- This shaft carries drive across an open load bay, so that two arms, one on each side, move in step.
- Datum: the inner end of the far arm's pulley, plus outward.
- Pulley: 20 mm bore with a 6 mm keyway, from 0 to 40; pitch radius 28 mm; belt centred at 25.
- Bearing: inner ring 20 mm bore, with a set screw, from 61 to 84, centred at 69.
- Rigid clamp coupling: 25 mm bore, from -525 to -500.
- Torque 12 N m in normal work, 48 N m if this arm is blocked. Belt pull then up to 1,700 N.
- The arms should stay within 0.2 mm of each other at the belts in normal work.
- In plain view, in dusty air. 600 a year.

I start from 25 mm C45 bar, bought ready chromed and ground, which fits the coupling as it is. One end is turned down to a 20 mm journal, 86 mm long, for pulley and bearing. The step between the two gives the pulley a shoulder to sit against, so its place along the shaft needs no measuring.

Twist decides whether the arms stay in step. Over 523 mm of 25 mm bar, 12 N m turns it 0.002 rad, or 0.06 mm at the belt.

The hardest worked section is at the pulley's key seat. A blocked arm bends it with at most 1,700 N × 44 mm = 75 N m and twists it with 48 N m. On the 16.5 mm round left beside the seat that makes about 195 MPa, acceptable for a rare event in C45.

The journal is 0.03 mm under size, so that pulley and bearing slide on. A centre hole at its end supports this slender bar in the lathe. The bar's own chrome keeps the open length from rusting. Nothing is plated after turning: a layer of 0.02 mm would add 0.04 mm to the journal's diameter, and pulley and bearing would no longer slide on. The journal stays bare and gets a film of oil.

The model, in CadQuery:

```python
"""Cross shaft."""

import math
import cadquery as cq

SLIP = 0.03  # off a shaft that slides into a hub
CENTRE_D, CENTRE_DEPTH = 4, 2 / math.tan(math.radians(30))  # the lathe's centre hole in a slender shaft
AXLE_D = 20
KEY_W = 6
LONG_KEY_L = 32
KEY_SEAT = 3.5
ARM_Y = 280
WEB_1 = (36, 44)
WEB_1_Y = sum(WEB_1) / 2
ARM_BELT_WIDTH = 25
SHAFT_D = 25
PULLEY_HUB_L, PULLEY_FLANGE_T, PULLEY_PLAY, PULLEY_KEY_AT = 10, 1.5, 2, 18.5
PULLEY_Y = ARM_Y + WEB_1_Y - (ARM_BELT_WIDTH + PULLEY_PLAY) / 2 - PULLEY_FLANGE_T - PULLEY_HUB_L
COUPLING_Y = 230
SHAFT_JOURNAL = 86


def turned(*corners):
    """A round piece from (diameter, z) corners, revolved about z."""
    return cq.Workplane("XZ").polyline([(d / 2, z) for d, z in corners]).close().revolve(360, (0, 0), (0, 1))


def key_seat(at, length, d=AXLE_D):
    """The cutter of a key's seat on the +x side of a shaft along z."""
    return (
        cq.Workplane("YZ")
        .workplane(offset=d / 2 - KEY_SEAT)
        .center(0, at)
        .slot2D(length, KEY_W, 90)
        .extrude(KEY_W)
    )


SHAFT_BODY = PULLEY_Y + COUPLING_Y - 2
CROSS_SHAFT = [(SHAFT_D - 2, -SHAFT_BODY), (SHAFT_D, 1 - SHAFT_BODY), (SHAFT_D, -0.5), (SHAFT_D - 1, 0), (AXLE_D - SLIP, 0),
               (AXLE_D - SLIP, SHAFT_JOURNAL - 1), (AXLE_D - SLIP - 2, SHAFT_JOURNAL)]

shaft = turned((0, -SHAFT_BODY), *CROSS_SHAFT, (CENTRE_D, SHAFT_JOURNAL), (0, SHAFT_JOURNAL - CENTRE_DEPTH))
shaft = shaft.cut(key_seat(PULLEY_KEY_AT, LONG_KEY_L))

result = shaft
```
